A linear motor's magnets are brittle and attract chips, so they need a lid that the motor hardly notices.

Twenty-two magnets stand in a row on the flat face of a steel bar 31.2 mm high. They are 25 mm high, rise 2.5 mm above the face and reach 150.9 mm either way from the row's middle. The stator's teeth pass 3.4 mm above the face, and at least 0.5 mm of that must stay free.

At the front an end piece, 2.5 mm thick and 25.6 mm wide, reaches to 153 mm from the middle; the lid must overlap it. The rear end is closed with the casting resin that fills the space round the magnets.

The bar accelerates at 40 m/s². Make 600 a year.

Only 0.9 mm lies between magnets and teeth, and 0.5 mm of it is taken. That calls for thin, non-magnetic sheet: 0.3 mm stainless 304, which leaves an air gap of 0.6 mm. A magnetic lid would short the field from pole to pole.

The foil is laser cut and folded into a shallow channel, 27 mm wide outside and 314 mm long. Inside it measures 26.4 mm, so 0.7 mm of resin fits beside the magnets on each side and bonds the legs. The legs stop 0.1 mm short of the bar. The lid therefore rests on the magnets and not on its own edges, and its height over the bar is set by them.

At the front it overlaps the end piece by 4 mm, enough to bond. At the rear it runs 6.1 mm past the last magnet, which leaves room for a plug of resin.

CAD program (CadQuery, mm):

```python
"""Track cover."""

import cadquery as cq

MAGNET_T = 3
MAGNET_SINK = 0.5
TRACK_LENGTH = 314
TRACK_H = 27
FOIL_T = 0.3
FOIL_R = 0.4
FOIL_SHORT = 0.1
TRACK_T = MAGNET_T - MAGNET_SINK

# it lies on the magnets, not on its legs
base = cq.Workplane("XY", origin=(FOIL_SHORT, 0, 0))

track = (
    base.box(
        TRACK_T - FOIL_SHORT,
        TRACK_LENGTH,
        TRACK_H - 2 * FOIL_T,
        centered=(False, True, True),
    )
    .edges("|Y and >X")
    .fillet(FOIL_R)
)

cover = (
    base.box(
        TRACK_T + FOIL_T - FOIL_SHORT,
        TRACK_LENGTH,
        TRACK_H,
        centered=(False, True, True),
    )
    .edges("|Y and >X")
    .fillet(FOIL_R + FOIL_T)
    .cut(track)
)

result = cover
```
